Needed: a cover for the fan of a 230 V motor, 1,500 a year. It keeps fingers off the blades, lets air in at the back and sends it forward along the motor's cooling fins.

Datum is the rear end of the fins, on the motor's axis. The fins fill a square of 124 mm, but no fin lies more than 46 mm from the middle of a side, and the bosses on the diagonals reach only 74.5 mm from the axis. The fan is 104 across and runs from 5 to 23 mm behind the datum. Four M4 holes in the motor take the cowl, two on top and two below, 22 mm either side of the middle and 5 mm ahead of the datum. Their pads stand 63.4 mm from the axis. The motor gets warm, and the cover must not feed a fire.

The cowl is a deep, thin-walled cup with a grille, which suits injection moulding. PC-ABS of class V0 covers warmth and fire.

Outside it is 132 mm square with 2.5 mm walls, so the inside is 127 mm: it slides over the 124 mm fins and rests on the screw pads. Corners of 26 mm radius still clear the outermost fins and the bosses. It is 43 mm long, overlaps the fins by 11 mm so that the air goes between them, and clears the fan by 6.5 mm at the back.

The grille has 22 slots, 47 × 5 mm, in two columns. Slots 5 mm wide keep fingers out and still open about 50 cm². The bar between the columns takes the sprue, so the plastic spreads evenly. Walls draft 0.5°, and all slots open along the axis. The four 4.5 mm screw holes lie across that direction, so they are drilled afterwards, which saves slides in the mould.

CAD program (build123d, mm):

```python
"""Fan cowl. z = 0 is its open front edge, 11 mm ahead of the datum; z points to the rear and -x up.

COWL_X and COWL_SCREW_X count along the motor's axis from the middle of the pump's crankcase, which puts the datum at 203.
"""

from build123d import *

DOWN = (Align.CENTER, Align.CENTER, Align.MAX)
CUT = Mode.SUBTRACT
CLEAR = {3: 3.4, 4: 4.5, 5: 5.5, 6: 6.6}
FIN_PITCH = 11
COWL_X, COWL_L, COWL_W, COWL_R, COWL_DRAFT = 192, 43, 132, 26, 0.5
COWL_SCREW_X = 198
COWL_SCREWS = [Rot(a, 0, 0) * Pos(COWL_SCREW_X, k * FIN_PITCH, COWL_W / 2) for a in (0, 180) for k in (-2, 2)]  # above and below
COWL = Pos(COWL_X, 0, 0) * Rot(0, 90, 0)
WALL = 2.5


def cowl_form(inset):
    with BuildPart() as form:
        with BuildSketch():
            RectangleRounded(COWL_W - 2 * inset, COWL_W - 2 * inset, COWL_R - inset)
        extrude(amount=COWL_L - inset, taper=COWL_DRAFT)
        fillet(form.edges().group_by(Axis.Z)[-1], 12 - inset)
    return form.part


def cowl_moulding():
    with BuildPart() as cowl:
        add(cowl_form(0))
        add(cowl_form(WALL), mode=CUT)
        with BuildSketch(Plane.XY.offset(COWL_L)):  # air intake
            with GridLocations(52, 9, 2, 11):
                SlotOverall(47, 5)
        extrude(amount=-WALL, taper=-3, mode=CUT)
    return cowl.part


with BuildPart() as cowl:
    add(cowl_moulding())
    with Locations(*[COWL.inverse() * place for place in COWL_SCREWS]):
        Cylinder(CLEAR[4] / 2, WALL + 1, align=DOWN, mode=CUT)

result = cowl.part
```
